On each side of a floating weeder a wheel carriage hangs from an upright, can be set 100 mm in height by hand, and must rock 8 degrees each way. This part joins the two in a 12 mm gap between the upright, 3 mm thick with a 12 mm slot, and the carriage's side plate. From the lower of two M6 clamp screws, the other is 55 mm up the slot; the carriage's pivot, an 8 mm shoulder screw with a 6 mm shoulder and a 13 mm head, is 88 mm down, and a second such screw, 72 mm above the pivot, moves with the carriage and limits the rocking. A spring post with an M6 screw stands on the plate's side, 56 mm up and 25 mm to one side, mirrored on the other upright. Of the M5 button heads in the gap, 2.75 mm high, two come near: one on the upright, 13 mm ahead of the slot's centre line, which this part passes as the height is set, and one on the plate, 48 mm down and 33 mm aft of the lower clamp screw, which rocks with the carriage. When the robot is lifted, the limiting screw rests here with about 115 N. Muddy water gets everywhere, nobody will oil it, and 100 are needed a year.

Sliding and rocking in muddy water without oil point to acetal, which needs no bushes. At 100 a year it is milled from plate, with the tongue, pivot bore and stop slot cut in one set-up so that they agree.

The body is 11.8 mm thick, which leaves 0.2 mm to the side plate. A tongue 11.7 mm wide and 2.5 mm high guides it in the slot and stays below the upright's outer face, so the clamp screws can squeeze the upright.

A tapering hanger, 8.4 mm thick to pass 0.65 mm under the upright's M5 head and narrow enough to miss the plate's, reaches down to the 8.2 mm pivot bore. Above it a curved slot, 8.8 mm wide, stops the second screw at 8 degrees each way. Both screws bear on a 5.6 mm web: 115 N over 8 x 5.6 mm is 2.6 MPa. Their heads lie in 14 mm recesses.

Tee nuts sit captive in shallow sinks, so one key works the clamp. The spring hole is made on both sides, so one part fits either upright. Two pockets, 9 mm deep, save about 23 g and end above the stop slot, which stays in solid material.

The model, in CadQuery:

```python
"""Slider. Its tongue runs in the upright's slot, and the hanger below bears the carriage's pivot."""

from math import cos, radians, sin
import cadquery as cq

SIDES = (-1, 1)
SLOT_B = 12
CLAMP_PITCH = 55
SLIDER_B, SLIDER_FROM, SLIDER_TO, SLIDER_T, SLIDER_R = 76, -28, 69, 11.8, 5
KEY_B, KEY_H = SLOT_B - 0.3, 2.5
SLIDER_POCKET, SLIDER_POCKET_AT, SLIDER_POCKET_DEPTH = (21, 44), (24, 18.5), 9  # they end above the stop slot
TEE_D = 7.5
TEE_FLANGE_D = 19
TEE_SINK = 1.6
ROCK_ALONG, ROCK_STOP_R, ROCK_ANGLE, ROCK_PLAY = -88, 72, 8, 0.2
HANGER_B, HANGER_R, HANGER_T, ROCK_SHOULDER_L, ROCK_SINK_D = 44, 13, 8.4, 6, 14
ROCK_WEB = ROCK_SHOULDER_L - 2 * ROCK_PLAY
HANG_ALONG, HANG_ACROSS = 56, 25  # the spring's upper anchor on the slider
STOP_SLOT_B = 8.8
BUSH_BORE = 8.2


def polar(r, angle, origin=(0, 0)):
    return origin[0] + r * cos(radians(angle)), origin[1] + r * sin(radians(angle))


SLIDER_POCKETS = [(s * SLIDER_POCKET_AT[0], SLIDER_POCKET_AT[1]) for s in SIDES]
CLAMP_HOLES = [(0, 0), (0, CLAMP_PITCH)]
HANG_HOLES = [(s * HANG_ACROSS, HANG_ALONG) for s in SIDES]  # the slider fits either side


def rock_slot(width, z):
    """The curved slot whose ends stop the carriage's rocking."""
    swing = ROCK_ANGLE - 0.3
    pivot = (0, ROCK_ALONG)
    right, left = 90 - swing, 90 + swing
    inner, outer = ROCK_STOP_R - width / 2, ROCK_STOP_R + width / 2
    return (
        cq.Workplane("XY", origin=(0, 0, z))
        .moveTo(*polar(outer, right, pivot))
        .threePointArc(polar(outer, 90, pivot), polar(outer, left, pivot))
        .threePointArc(polar(width / 2, left + 90, polar(ROCK_STOP_R, left, pivot)), polar(inner, left, pivot))
        .threePointArc(polar(inner, 90, pivot), polar(inner, right, pivot))
        .threePointArc(polar(width / 2, right - 90, polar(ROCK_STOP_R, right, pivot)), polar(outer, right, pivot))
        .close()
        .extrude(SLIDER_T)
    )


body = [(HANGER_B / 2, SLIDER_FROM), (SLIDER_B / 2, SLIDER_FROM), (SLIDER_B / 2, SLIDER_TO)]
half = [(HANGER_R, ROCK_ALONG - HANGER_R), *body]
bottom = cq.Workplane("XY")
top = cq.Workplane("XY", origin=(0, 0, SLIDER_T))
hanger_top = cq.Workplane("XY", origin=(0, ROCK_ALONG, HANGER_T))

slider = (
    cq.Workplane("XY")
    .polyline(half + [(-x, y) for x, y in half[::-1]])
    .close()
    .extrude(SLIDER_T)
    .edges("|Z")
    .fillet(SLIDER_R)
)

hanger_step = cq.Workplane("XY", origin=(-SLIDER_B / 2, ROCK_ALONG - HANGER_R, HANGER_T)).box(
    SLIDER_B, SLIDER_FROM - ROCK_ALONG + HANGER_R, SLIDER_T - HANGER_T, centered=False
)
slider = slider.cut(hanger_step)

key = (
    cq.Workplane("XY", origin=(0, CLAMP_PITCH / 2, SLIDER_T))
    .slot2D(CLAMP_PITCH + KEY_B, KEY_B, 90)
    .extrude(KEY_H)
    .faces(">Z")
    .edges()
    .chamfer(0.5)
)
slider = slider.union(key)

pockets = (
    cq.Workplane("XY", origin=(0, 0, SLIDER_T))
    .pushPoints(SLIDER_POCKETS)
    .rect(*SLIDER_POCKET)
    .extrude(-SLIDER_POCKET_DEPTH)
    .edges("|Z")
    .fillet(SLIDER_R)
)
slider = slider.cut(pockets)

slider = (
    slider.copyWorkplane(bottom)
    .pushPoints(CLAMP_HOLES)
    .circle(TEE_D / 2)
    .cutBlind(SLIDER_T + KEY_H)
    .copyWorkplane(bottom)
    .pushPoints(CLAMP_HOLES)
    .circle((TEE_FLANGE_D + 1) / 2)
    .cutBlind(TEE_SINK)
    .copyWorkplane(top)
    .pushPoints(HANG_HOLES)
    .cboreHole(TEE_D, TEE_FLANGE_D + 1, TEE_SINK)
    .copyWorkplane(hanger_top)
    .pushPoints([(0, 0)])
    .cboreHole(BUSH_BORE, ROCK_SINK_D, HANGER_T - ROCK_WEB)
)

slider = slider.cut(rock_slot(STOP_SLOT_B, 0)).cut(rock_slot(ROCK_SINK_D, ROCK_WEB))

result = slider
```
